This upright wall runs lengthwise in a 300 kg transport robot, its outer face 104 mm left of the centre line, between a wheel well and a bay into which a 156 mm wide battery is lowered; 200 a year. With lengths from mid-body (forward positive) and heights from the floor, it stands on a floor plate at 84.2 and a caster beam at 107 (from 187 forward), ends at a mast support at -363.8, whose 5 mm flange lies on it at 260 as far forward as -334.8, clears a lidar slot that crosses its line from 242 forward, between heights 115.8 and 156.2, carries the deck at 265, and lets two cross beams 40 wide and 30 deep pass under the deck at -310 and 255. A 30 mm pivot shaft at -220, height 110, loads it with 1,400 N through a block with M8 bolts 28 either side; a sensor tray rests at 205 on M4 screws at 327 and 363, 14 inward, a router hangs on four M4 at 124 x 60 round (165, 209), a power resistor sheds its heat into the inner face, on two M3 screws threaded into the wall at (-159.85, 97.3) and (-120.15, 118.7), and cables cross at (-143, 234), (63, 209), (254, 185) and (288, 212).

One wall has to locate nearly everything inside the robot, so I cut all its interfaces in one laser program from 2.5 mm S235. Two folds do the rest, and the frame is then welded.

The top edge folds 22 mm into the bay to stiffen the wall and bear the deck. With the same flange on the opposite wall, the opening is 164 mm, so the 156 mm battery still drops in. At the front a second fold makes a 24 mm ledge at height 205 for the sensor tray, with clinch nuts for its screws.

The cross beams drop into notches 41 mm wide, open at the top, which place them for welding. The shaft hole is 30.4 mm, so the shaft bears in its block and not on a thin sheet edge, provided that the block's bolts are tightened with the shaft in and clear of the sheet: their 9 mm holes let the block shift by 0.5 mm, and the shaft has only 0.2 mm all round. Cable holes are 34 mm, and 56 mm for the main loom, to take grommets. The lower edge steps up over the caster beam.

The model, in build123d:

```python
"""Left frame."""

from build123d import *

LENGTH = 800
SKIRT_Z, DECK_Z = 80, 270
DECK_T, COVER_T = 5, 1.2
SEAM, GAP = 0.4, 1  # between two cut pieces; beside a welded or bought one
END_Y = LENGTH / 2
TOP_Z = DECK_Z - DECK_T
BEAM_Y = (-310, 255)
SLOT_Z = (117, 155)
MAST_D = 30
MAST_Y = -END_Y + COVER_T + MAST_D / 2
BASE_T = 3
FRAME_T = 2.5
BASE_Z = SKIRT_Z + COVER_T
FLOOR_Z = BASE_Z + BASE_T
FRAME_X, FRAME_FRONT, FRAME_NOSE, FRAME_FLANGE, FLANGE_REAR = 104, 236, 372, 22, -205
BEAM_W = 40
BEAM_H = 30
SOCKET_T = 5
SOCKET_Y = MAST_Y + MAST_D / 2
PORTS, PORT_D = [(-143, 234), (254, 185), (288, 212)], 34  # grommet holes in each side frame, (y, z); only the first, for the motor's leads, opens on a wheel well
LOOM_PORT, LOOM_PORT_D, BOARD_PORT = (63, 209), 56, (96, 144)  # (y, z) of the main loom's hole, its diameter, and a hole in the right frame only
LEDGE_Y, LEDGE_W = 318, 24  # the sensor bracket lies on a ledge of each frame
CASTER_REACH = 260
CASTER_H = 104
SEAT_W = 106
SEAT_Z = CASTER_H + BASE_T
DRIVE_Y = -20
PIVOT_REACH, PIVOT_Z = 200, 110  # behind the axle and over the floor
PIVOT_BOLT_Y = 28
PIVOT_Y = DRIVE_Y - PIVOT_REACH
SHAFT_D = 30
RESISTOR_AT = (-140, 108)
RESISTOR_SCREW = (19.85, 10.7)
COMPUTER_AT = (165, 209)
COMPUTER_SCREWS = (124, 60)
LIDAR_Z = 205
BRACKET_SCREWS = (180, 36)
SIDES = (1, -1)  # right, left
X = Vector(1, 0, 0)
Z = Vector(0, 0, 1)
CLEAR = {3: 3.4, 4: 4.5, 5: 5.5, 6: 6.6, 8: 9}
CLINCH = {3: (4.2, 6.3, 1.5), 4: (5.4, 7.9, 2), 5: (6.4, 8.7, 2), 6: (8.7, 11, 4)}  # shank, body, height
CUT = Mode.SUBTRACT


def grid(dx, dy, x=0, y=0):
    return [(x + i * dx / 2, y + j * dy / 2) for i in (1, -1) for j in (1, -1)]


def outline(points, radius=0):
    with BuildSketch() as s:
        Polygon(*points, align=None)
        if radius:
            fillet(s.vertices(), radius)
    return s.sketch


def slab(w, h, radius=0, at=((0, 0),)):
    with BuildSketch() as s:
        with Locations(*at):
            RectangleRounded(w, h, radius) if radius else Rectangle(w, h)
    return s.sketch


def discs(d, at=((0, 0),)):
    with BuildSketch() as s:
        with Locations(*at):
            Circle(d / 2)
    return s.sketch


def strip(points, t, r):
    """Section of a folded sheet: the metal lies left of the line through points; r is the inside radius."""
    line = [Vector(*p) for p in points]
    ways = [(b - a).normalized() for a, b in zip(line, line[1:])]
    pairs = list(zip([ways[0], *ways], [*ways, ways[-1]]))
    back = [p + Z.cross(a + b) * (t / (1 + a.dot(b))) for p, (a, b) in zip(line, pairs)]
    with BuildSketch() as s:
        Polygon(*[(p.X, p.Y) for p in line + back[::-1]], align=None)
        for p, q, (a, b) in list(zip(line, back, pairs))[1:-1]:
            outer, inner = (p, q) if a.cross(b).Z > 0 else (q, p)
            fillet(s.vertices().sort_by_distance(outer)[0], r + t)
            fillet(s.vertices().sort_by_distance(inner)[0], r)
    return s.sketch


PLAN, ACROSS, ALONG = Plane.XY, Plane.XZ, Plane.YZ  # sketches in (x, y), (x, z) and (y, z)


def prism(sketch, plane, start, end, mode=Mode.ADD):
    """Extrudes a sketch between two stations; across the robot these are values of y."""
    if plane is ACROSS:
        start, end = -end, -start
    extrude(plane.offset(start) * sketch, amount=end - start, dir=plane.z_dir, mode=mode)


def flange(a, b, inward, up, width, t, r):
    """Folds a wall's edge inward between the points a and b of its outer corner, with a relief at each end."""
    a, b, zone = Vector(a), Vector(b), r + t
    plane = Plane(a, inward, inward.cross(up))
    low, high = sorted((0, (b - a).dot(plane.z_dir)))
    prism(slab(t + 2, 2 * zone, at=[(t / 2, 0)]), plane, low, high, CUT)
    for station in (low - 1.25 * t, high):
        prism(slab(t + 2, 2 * (zone + t), at=[(t / 2, 0)]), plane, station, station + 1.25 * t, CUT)
    prism(strip([(width, 0), (0, 0), (0, -zone - 1)], t, r), plane, low, high)


FRONT_Y = DRIVE_Y + CASTER_REACH
PIVOT_BOLTS = [(PIVOT_Y + e * PIVOT_BOLT_Y, PIVOT_Z) for e in SIDES]
RESISTOR_SCREWS = [(e * RESISTOR_SCREW[0], e * RESISTOR_SCREW[1]) for e in SIDES]
BRACKET_POINTS = grid(*BRACKET_SCREWS, 0, (LEDGE_Y + FRAME_NOSE) / 2)
side = -1

inner, rear, foot = FRAME_X - FRAME_T, SOCKET_Y + SOCKET_T, FRONT_Y - (SEAT_W + GAP) / 2
lip, ledge = TOP_Z - SOCKET_T, LIDAR_Z - FRAME_T
edge = [(rear, FLOOR_Z), (foot, FLOOR_Z), (foot, SEAT_Z), (FRAME_FRONT, SEAT_Z), (FRAME_FRONT, SLOT_Z[1] + 5), (LEDGE_Y - 1.25 * FRAME_T, SLOT_Z[1] + 5),
        (LEDGE_Y - 1.25 * FRAME_T, ledge), (FRAME_NOSE, ledge), (FRAME_NOSE, TOP_Z), (BEAM_Y[0], TOP_Z), (BEAM_Y[0], lip), (rear + SOCKET_T, lip), (rear, lip - SOCKET_T)]
with BuildPart() as p:
    prism(outline(edge), ALONG, inner, FRAME_X)
    flange((FRAME_X, FLANGE_REAR, TOP_Z), (FRAME_X, BEAM_Y[1] - 30, TOP_Z), -X, Z, FRAME_FLANGE, FRAME_T, FRAME_T)
    flange((FRAME_X, LEDGE_Y, ledge), (FRAME_X, FRAME_NOSE, ledge), -X, -Z, LEDGE_W, FRAME_T, FRAME_T)
    prism(discs(CLINCH[4][0], BRACKET_POINTS), PLAN, ledge, LIDAR_Z, CUT)
    openings = [slab(BEAM_W + GAP, 2 * BEAM_H, at=[(y, TOP_Z) for y in BEAM_Y]), discs(PORT_D, PORTS + [BOARD_PORT] * (side > 0)), discs(LOOM_PORT_D, [LOOM_PORT])]
    openings += [discs(SHAFT_D + SEAM, [(PIVOT_Y, PIVOT_Z)]), discs(CLEAR[8], PIVOT_BOLTS), discs(CLINCH[4][0], grid(*COMPUTER_SCREWS, *COMPUTER_AT))]
    openings += [discs(3, [(RESISTOR_AT[0] - side * y, RESISTOR_AT[1] + z) for y, z in RESISTOR_SCREWS])]
    for opening in openings:
        prism(opening, ALONG, inner, FRAME_X, CUT)
    if side < 0:
        mirror(about=Plane.YZ, mode=Mode.REPLACE)

result = p.part
```
